Please design the frame that ties together the base of a small camera. Datum: table z = 0, upright axis x = y = 0, in mm.

- Cell: 30 (x) x 38 (y) x 6.5, central, on a 0.5 pad, with 0.8 to swell. A film 41.8 long in y lies over it at z = 14.9.
- Main board: underside z = 17, holes at (±18.3, ±11.8). Screws come from below, through the board into the deck; each place carries up to 44 N, push or pull.
- Tripod beam: against z = 6.1 from below, screwed at (±17.7, 0).
- Radio board: top z = 5.6, screwed at (±5, 21.5) from below. Its antenna lies at radius 21.6, 60° from +x, and wants no metal above. Its lead passes at (0, 23).
- Bottom cover: seats at z = 3.2, screwed at (±19.3, ±6). Its bore is 24.57 in radius at z = 6.1; a wall stands at x = 23.
- Buttons: at x = ±8.1. They pass the frame from below, with the outer sleeve, and their pads reach in to y = -21.6.
- Card socket: mouth toward +x, underside z = 15.6. A card pushed in too low must not reach the cell.

Yearly need: 60,000.

Many small posts at exact heights, four sets of screws and a quantity of 60,000 point to die-cast zinc. It fills thin walls, and its holes are cast at 1.53 for thread-forming screws, so nothing is tapped.

The floor is a 1 mm disc of 24 radius, from z = 6.1 to 7.1, cut away over the antenna and for the radio lead, and cut flat at x = 22.7 for the cover's wall and at y = -21.4 for the buttons. That alone does not free the antenna: its middle lies at y = 18.7, and the cell's foil reaches y = 19, 2 mm above the radio board. With the cell pushed against an end rib, the foil reaches y = 19.6. So the radio board's designer is asked to move the antenna's middle to (10, 20.3), and to keep the antenna within 2 (x) x 1.2. It then begins at y = 19.7, still under the floor's opening, and the nearest metal above it is the main board, 11.4 over the radio board. Ribs leave the cell 0.6 all round. The two end ribs rise to z = 14.9 and carry the film; the side ribs stop 1.4 lower.

Four hollow posts reach the main board, with the screw heads up inside them. At the thinnest ring, 44 N over 7.75 mm² is 5.7 MPa. The posts are 5.25 across at the foot. At 5.5 they would stand out to a radius of 24.52, only 0.05 short of the cover's bore, and a moulding's spread of about 0.1 can use that up. At 5.25 they reach 24.4, which leaves 0.17 of room and 0.63 of wall. Short bosses reach down to the cover and the radio board. A 6 mm wide guard at x = 21.6 stops a stray card.

Posts and ribs have 2° of draft, and the ribs' roots are rounded 0.3, so that the casting leaves its die.

CAD program (CadQuery, mm):

```python
"""Chassis. The cell's tray, which also carries the tripod socket, the radio board and the posts of the deck."""

import math
import cadquery as cq

DIE_DRAFT, DIE_ROOT = 2, 0.3  # on zinc: degrees; radius of inside corners
BIG_CLEAR = 1.9
BIG_CORED = 1.53
PIN_DRAFT = 0.5
BIG_BOSS = 3.6
WELL_D = 3.6
STRAP_WALL_X = 23.2
CAP_SCREW_PITCH = (38.6, 12)
CAP_BOSS_TOP = 3.2
CHASSIS_R, CHASSIS_FLAT, CHASSIS_Z, CHASSIS_TOP = 24, -21.4, 6.1, 7.1
CELL, CELL_PLAY, CELL_PAD_T, CELL_SWELL = (30, 38, 6.5), 0.6, 0.5, 0.8
TRAY_TOP = CHASSIS_TOP + CELL_PAD_T + CELL[2] + CELL_SWELL
POST_PITCH, POST_D, POST_SCREW_Z = (36.6, 23.6), 5.25, 15.8  # the posts' feet stay 0.17 clear of the cover's bore
SOCKET_EAR_X = 17.7
BOARD_Z = 17
THIN_BOARD = 0.8
CARD_SOCKET = (14.05, 13.1, 1.4)
GUARD_X = 21.6
ANTENNA_ANGLE = 60
RADIO_Z, RADIO_SCREWS, LINK_X = 4.8, [(-5, 21.5), (5, 21.5)], 0


def slope(degrees):
    return math.tan(math.radians(degrees))


def polar(radius, degrees):
    return radius * math.cos(math.radians(degrees)), radius * math.sin(math.radians(degrees))


def grid(pitch):
    """The four corners of a rectangle about the origin."""
    return [(i * pitch[0] / 2, j * pitch[1] / 2) for i in (-1, 1) for j in (-1, 1)]


def level(z):
    return cq.Workplane("XY", origin=(0, 0, z))


def pins(z, spots, d, length, draft):
    """Round bosses or holes of diameter d at the level z, narrowing by the draft over their length; a negative length runs downwards."""
    pin = cq.Solid.makeCone(
        d / 2,
        d / 2 - abs(length) * slope(draft),
        abs(length),
        cq.Vector(0, 0, 0),
        cq.Vector(0, 0, 1 if length > 0 else -1),
    )
    return level(z).pushPoints(spots).eachpoint(lambda loc: pin.moved(loc), True)


def pad(spot, w, h, length):
    """A rectangular rib on the plate, w by h at its foot, narrowing by the draft."""
    less = length * slope(DIE_DRAFT)
    return (
        cq.Workplane("XY", origin=(*spot, CHASSIS_TOP))
        .rect(w, h)
        .workplane(offset=length)
        .rect(w - 2 * less, h - 2 * less)
        .loft(ruled=True)
    )


def root(spot, w, h):
    """The edges in which a rib meets the plate."""
    x, y = spot
    return cq.selectors.BoxSelector(
        (x - w / 2 - 0.1, y - h / 2 - 0.1, CHASSIS_TOP - 0.1),
        (x + w / 2 + 0.1, y + h / 2 + 0.1, CHASSIS_TOP + 0.1),
        boundingbox=True,
    )


bay_w, bay_l = (size + 2 * CELL_PLAY for size in CELL[:2])
ears = [(-SOCKET_EAR_X, 0), (SOCKET_EAR_X, 0)]
plate_t = CHASSIS_TOP - CHASSIS_Z

chassis = (
    level(CHASSIS_Z)
    .circle(CHASSIS_R)
    .extrude(plate_t)
    .intersect(
        level(CHASSIS_Z).center(STRAP_WALL_X - 0.5 - 30, CHASSIS_FLAT + 30).rect(60, 60).extrude(plate_t)
    )
    # way for the radio lead
    .cut(level(CHASSIS_Z).center(LINK_X, CHASSIS_R).rect(5, 5).extrude(plate_t).edges("|Z").fillet(1))
    # no metal over the antenna
    .cut(level(CHASSIS_Z).center(*polar(CHASSIS_R, ANTENNA_ANGLE)).circle(3.6).extrude(plate_t))
)

side_x, side_l, side_h = bay_w / 2 + 0.7, POST_PITCH[1] - 3, TRAY_TOP - 1.4 - CHASSIS_TOP
chassis = (
    chassis.union(pad((side_x, 0), 1.4, side_l, side_h))
    .union(pad((-side_x, 0), 1.4, side_l, side_h))
    .edges(root((-side_x, 0), 1.4, side_l))
    .fillet(DIE_ROOT)
)

# these carry the cell's cover
end_y, end_h = bay_l / 2 + 0.7, TRAY_TOP - CHASSIS_TOP
chassis = (
    chassis.union(pad((0, end_y), 13, 1.4, end_h))
    .union(pad((0, -end_y), 13, 1.4, end_h))
    .edges(root((0, -end_y), 13, 1.4))
    .fillet(DIE_ROOT)
)

# stops a card that misses its socket
chassis = (
    chassis.union(pad((GUARD_X, 0), 1.4, 6, BOARD_Z - CARD_SOCKET[2] - 0.3 - CHASSIS_TOP))
    .edges(root((GUARD_X, 0), 1.4, 6))
    .fillet(DIE_ROOT)
)

# posts and bosses
chassis = (
    chassis.union(pins(CHASSIS_Z, grid(POST_PITCH), POST_D, BOARD_Z - CHASSIS_Z, DIE_DRAFT))
    .union(pins(CHASSIS_TOP, ears + RADIO_SCREWS, BIG_BOSS + 0.2, 3.9, DIE_DRAFT))
    .union(pins(CHASSIS_TOP, grid(CAP_SCREW_PITCH), BIG_BOSS, 1.4, DIE_DRAFT))
    .union(pins(CHASSIS_Z, grid(CAP_SCREW_PITCH), BIG_BOSS, CAP_BOSS_TOP - CHASSIS_Z, DIE_DRAFT))
    .union(pins(CHASSIS_Z, RADIO_SCREWS, BIG_BOSS, RADIO_Z + THIN_BOARD - CHASSIS_Z, DIE_DRAFT))
)

# wells and screw holes
chassis = (
    chassis.cut(pins(CHASSIS_Z, grid(POST_PITCH), WELL_D + 0.4, POST_SCREW_Z - CHASSIS_Z, DIE_DRAFT))
    .cut(level(POST_SCREW_Z).pushPoints(grid(POST_PITCH)).circle(BIG_CLEAR / 2).extrude(2))
    .cut(pins(CHASSIS_Z, ears, BIG_CORED, 4.2, PIN_DRAFT))
    .cut(pins(CAP_BOSS_TOP, grid(CAP_SCREW_PITCH), BIG_CORED, 4.4, PIN_DRAFT))
    .cut(pins(RADIO_Z + THIN_BOARD, RADIO_SCREWS, BIG_CORED, 4.7, PIN_DRAFT))
)

result = chassis
```
